A laser cutter's table has a front and a back tube, both 120 mm high, with 1585 mm between their facing sides. Members must span that gap and hold the slotted plates that carry the sheet's supports. These plates are 100 mm high, meet the member from both sides and end level with the tubes' undersides; the middle ones put about 2 kN on it at mid span. Slag and cut parts must fall past, and the cutting beam passes through the sheet 25 mm above the tubes' tops. 900 are required yearly.

Anything wide here catches slag and the beam, so the member is a flat bar on edge: S235, 10 x 120 mm, sawn to 1585 mm and welded between the tubes.

On edge it has a section modulus of 10 x 120² / 6 = 24,000 mm³. With 2 kN at mid span, and the ends taken as free to turn, the moment is 2000 x 1585 / 4 = 792,500 N mm. That gives 33 MPa and a sag of about 0.55 mm; the welded ends reduce the sag further.

A height of 120 mm matches the tubes, so all three can lie on one flat fixture for welding. The beam will scar the upper edge in time, and 10 mm leaves metal to lose. The bar has no slots or holes, because the slotted plates are welded to its flat sides.

The model, in CadQuery:

```python
"""Bearer."""

import cadquery as cq

TABLE_END = (80, 120, 6)
TABLE_END_Y = (110, 1775)
BEARER = (10, 120)


def span(pair):
    return pair[1] - pair[0]


result = cq.Workplane("XY").box(*BEARER, span(TABLE_END_Y) - TABLE_END[0])
```
